- Lies between the sole of an exoskeleton's wearer and the hard foot support inside a shoe.
- Datum: the support's middle line, and the ankle's position along it.
- The support is level and runs from 70 mm behind to 178 mm ahead. Its half width is 31 mm up to 68 ahead, 40 at 135 and 26 at the toe, with rounded corners.
- On the outer side a steel bracket curves up out of this surface. The curve begins 20 mm from the middle line and spans 22 mm behind to 65 mm ahead.
- Two open M5 holes lie on the middle line, 10 behind and 55 ahead.
- Up to 1000 N on one foot, in a warm, damp shoe with little height to spare.
- 100 a year, half for each foot.

The shoe has little height left, so the pad is a 2 mm sheet of foam. It softens the steel's edges and covers the two open screw holes without lifting the heel much.

I cut it by laser to the support's outline. A notch on the outer side stops the pad where the bracket begins to curve up, so that the foam lies flat. The notch is 3 mm longer than the bracket at each end and has 3 mm corners, which stops the pad from riding up on the steel.

The blank is flat and the same on both faces. Turned over, it fits the other foot, and one drawing serves all 100.

CAD program (FreeCAD, mm):

```python
"""Foot pad."""

import math
import FreeCAD as App
import Part
from FreeCAD import Vector

STIRRUP_T = 6
STIRRUP_R = 14
STIRRUP_SPAN = (-22, 65)
STIRRUP_REACH = 68
JOGGLE_ANGLE, JOGGLE_R, JOGGLE_FLAT = 60, 9, 8  # below the ankle the steel bracket steps inward, over the shoe's collar
FOOTPLATE_IN = 56
FOOT_PAD_T = 2
FOOTPLATE = [(-70, 31, 28), (68, 31, 100), (135, 40, 60), (178, 26, 26)]  # x, half width, corner


def outline(corners):
    """A polygon; each corner is rounded by its third number."""
    points = [Vector(x, y, 0) for x, y, radius in corners]
    arcs = []
    for i, point in enumerate(points):
        radius = corners[i][2]
        back = (points[i - 1] - point).normalize()
        ahead = (points[(i + 1) % len(points)] - point).normalize()
        half_angle = back.getAngle(ahead) / 2
        reach = radius / math.tan(half_angle)
        middle = (back + ahead).normalize() * (radius / math.sin(half_angle) - radius)
        arcs.append(Part.Arc(point + back * reach, point + middle, point + ahead * reach).toShape())
    edges = []
    for i, arc in enumerate(arcs):
        following = arcs[(i + 1) % len(arcs)]
        edges.append(arc)
        edges.append(Part.LineSegment(arc.Vertexes[-1].Point, following.Vertexes[0].Point).toShape())
    return Part.Face(Part.Wire(edges))


def rect(x0, x1, y0, y1, radius):
    return outline([(x0, y0, radius), (x1, y0, radius), (x1, y1, radius), (x0, y1, radius)])


def about_x(half):
    return outline([*half, *((x, -y, radius) for x, y, radius in reversed(half))])


def pad(face, z0, z1):
    return face.translated(Vector(0, 0, z0)).extrude(Vector(0, 0, z1 - z0))


angle = math.radians(JOGGLE_ANGLE)
JOGGLE_IN = 2 * (JOGGLE_R + STIRRUP_T / 2) * (1 - math.cos(angle)) + JOGGLE_FLAT * math.sin(angle)
STIRRUP_FLAT = STIRRUP_REACH - JOGGLE_IN - STIRRUP_R - STIRRUP_T / 2

bend = FOOTPLATE_IN - STIRRUP_REACH + STIRRUP_FLAT
plate = pad(about_x(FOOTPLATE), -FOOT_PAD_T / 2, FOOT_PAD_T / 2)
notch = pad(rect(STIRRUP_SPAN[0] - 3, STIRRUP_SPAN[1] + 3, bend, 60, 3), -FOOT_PAD_T / 2, FOOT_PAD_T / 2)

result = plate.cut(notch)
Part.show(result)
```
